- This shelf carries the two lead-screw motors that raise and lower plates in a laboratory stacker.
- It hangs from the lower edge of an upright spine, 12 mm thick, with M4 threads 28 mm either side of the spine's middle. That middle is the datum; x runs across the spine's faces and y along them.
- Motors: under the shelf at x = ±57 mm, 42 mm square, pilot 22 mm, M3 threads on a 31 mm square. Each screw runs in a nut on a guided lift, and nothing else aligns the two.
- Guide parts move up and down through the shelf's level, within x = ±26.5 and y = ±14 mm.
- An M5 x 0.5 home sensor for each lift stands upright at x = ±87 mm, y = 0.
- Room: x = ±104 mm, y = ±47 mm.
- Load: each motor pushes down with up to 122 N at stall.
- Spilled liquid may drip on it. 400 a year.

A lead screw binds if its motor is fixed off the nut's axis, so the shelf has to let each motor find its own place. It is a flat plate of 6 mm 6061, laser-cut, with the screw holes and sensor threads made in a jig.

- The pilot holes are 23.5 mm for a 22 mm pilot and the screw holes 4.2 mm for M3. A motor can shift 0.6 mm any way before it is tightened.
- A window of 56 x 35 mm lets the guide parts through, with 1.5 mm left in x and 3.5 mm in y.
- The plate measures 192 x 80 mm, which leaves 9 mm beyond each sensor's axis.

The weakest section runs through the two M4 holes beside the window. There 80 - 35 - 2 x 4.5 = 36 mm of width remains, or 36 x 6² / 6 = 216 mm³. With both motors stalled the bending is at most 122 x 57 = 6,950 Nmm, which gives 32 MPa. 6061-T6 yields at about 275 MPa.

CAD program (OpenSCAD, mm):

```openscad
// Motor shelf.

$fn = 96;

NEMA_17_SPACING = 31;  // hole spacing
PILOT_D = 22;
STACK_X = 57;
SPINE_Y = 28;
SHELF_T = 6;
LIFT_SENSOR_X = 87;
SIDES = [-1, 1];

module rounded_rectangle(size, r) {
    offset(r = r)
        square([size[0] - 2 * r, size[1] - 2 * r], center = true);
}

module grid(dx, dy) {
    for (i = SIDES, j = SIDES)
        translate([i * dx / 2, j * dy / 2])
            children();
}

module motor_holes(d) {
    grid(NEMA_17_SPACING, NEMA_17_SPACING)
        circle(d = d);
}

module shelf() {
    translate([0, 0, -SHELF_T])
        linear_extrude(height = SHELF_T)
            difference() {
                rounded_rectangle([2 * LIFT_SENSOR_X + 18, 80], 4);
                rounded_rectangle([56, 35], 3);
                for (s = SIDES) {
                    translate([s * STACK_X, 0]) {
                        circle(d = PILOT_D + 1.5);
                        motor_holes(4.2);
                    }
                    translate([0, s * SPINE_Y])
                        circle(d = 4.5);
                    translate([s * LIFT_SENSOR_X, 0])
                        circle(d = 5);
                }
            }
}

shelf();
```
